Nine guard doors on each machine need an upright on the hinge side: 108 a year.

Heights are measured from the door's middle, widths from its hinge-side edge. The door is 1,026 mm high. Its top and bottom rails are 30 mm high and 20 mm deep, and butt against this upright 30 mm from the edge. Each rail has an M5 thread in its end, 18 mm deep, on an axis 16.5 mm from the door's top or bottom. The 5 mm acrylic pane sits in a gasket 8 × 8 mm, which must continue from the rails into the upright. It needs room to grow with heat.

Two hinges lie on the front face at heights of ±395 mm. Each has one M5 screw, 10 mm from the edge, through a 5 mm leaf. The post that carries the hinges stands 2 mm from the door's edge. The heaviest door weighs about 8 kg and is 686 mm wide.

The gasket has to run round the corners, so the upright uses a 30 × 20 mm glazing profile with an 8 × 8 mm groove. It is 6063 aluminium, sawn to 1,026 mm, then drilled and tapped.

The heaviest door pulls each hinge sideways with 78 N × 343 / 790 = 34 N. That is little, but the profile's 3 mm wall would give an M5 screw fewer than four turns. An inner web, 8 mm wide, lies behind the hinge screws and allows 13 mm of thread.

The rail screws enter from the hinge edge, 16.5 mm from each end. Their 10 mm counterbores go 19 mm deep and leave a 3 mm seat in front of the groove. An M5 × 25 screw then crosses the groove and still has 14 mm in the rail. Its head is buried, so the edge stays flat beside the post.

The pane enters the groove by 5 mm, which leaves 3 mm for growth.

CAD program (OpenSCAD, mm):

```openscad
/* Hinge stile. z is the height from the door's middle; x starts in the middle of the 30 mm width, so the hinge edge is at x = -15. The front face is at y = -10. */

$fn = 96;
eps = 0.01;

// M5 screws
M = 5;
PITCH = 0.8;
TAP_DRILL = 4.2;
CLEAR = 5.5;
SINK_D = 10;

TABLE = 730;
PROFILE = 40;
ROOF = 1840;
GUARD_H = ROOF - TABLE;
BAY_H = GUARD_H - 2 * PROFILE;
GUARD_GAP = 2;
GUARD_DOOR_H = BAY_H - 2 * GUARD_GAP;
STILE = 30;
STILE_D = 20;
GROOVE = 8;
GROOVE_W = 8;
STILE_WALL = 3;
PORT_X = 1.5;
STILE_WEB = 3;
HINGE_Z = 395;
HINGE_SCREW_X = -5;
HINGE_WEB = 8;
HINGE_THREAD = 13;

STILE_SCREW_Z = (GUARD_DOOR_H - STILE) / 2 - PORT_X;
STILE_SINK = STILE - GROOVE - STILE_WEB;

// A hole from z = 0 up to depth, open at the bottom.
module hole(d, depth) {
    translate([0, 0, -eps])
        cylinder(d = d, h = depth + eps);
}

// Blind, drilled three pitches deeper than the thread.
module tapped_hole() {
    hole(M, HINGE_THREAD);
    hole(TAP_DRILL, HINGE_THREAD + 3 * PITCH);
}

// Sunk from the hinge edge, with clearance through to the groove.
module stile_screw_hole() {
    hole(SINK_D, STILE_SINK);
    hole(CLEAR, STILE - GROOVE + eps);
}

module rounded_rectangle(w, h, r) {
    offset(r = r)
        square([w - 2 * r, h - 2 * r], center = true);
}

// The door profile, its glazing groove toward +x, a screw port behind it, and a web for the hinge screws.
module stile_section() {
    root = STILE / 2 - GROOVE;
    pocket = STILE - GROOVE - 5;
    difference() {
        union() {
            difference() {
                rounded_rectangle(STILE, STILE_D, 1);
                translate([2.5 - STILE / 2 + pocket / 2, 0])
                    rounded_rectangle(pocket, STILE_D - 2 * STILE_WALL, 0.8);
            }
            translate([HINGE_SCREW_X, 0])
                square([HINGE_WEB, STILE_D], center = true);
            translate([PORT_X, 0]) {
                circle(r = 4.5);
                translate([0, -4.5])
                    square([root - PORT_X, 9]);
            }
        }
        translate([PORT_X, 0])
            circle(d = TAP_DRILL);
        translate([root, -GROOVE_W / 2])
            square([GROOVE + eps, GROOVE_W]);
    }
}

module stile(z) {
    difference() {
        linear_extrude(height = GUARD_DOOR_H, center = true)
            stile_section();
        for (side = [-1, 1]) {
            translate([-STILE / 2, 0, side * STILE_SCREW_Z])
                rotate([0, 90, 0])
                    stile_screw_hole();
            translate([HINGE_SCREW_X, -STILE_D / 2, side * z])
                rotate([-90, 0, 0])
                    tapped_hole();
        }
    }
}

stile(HINGE_Z);
```
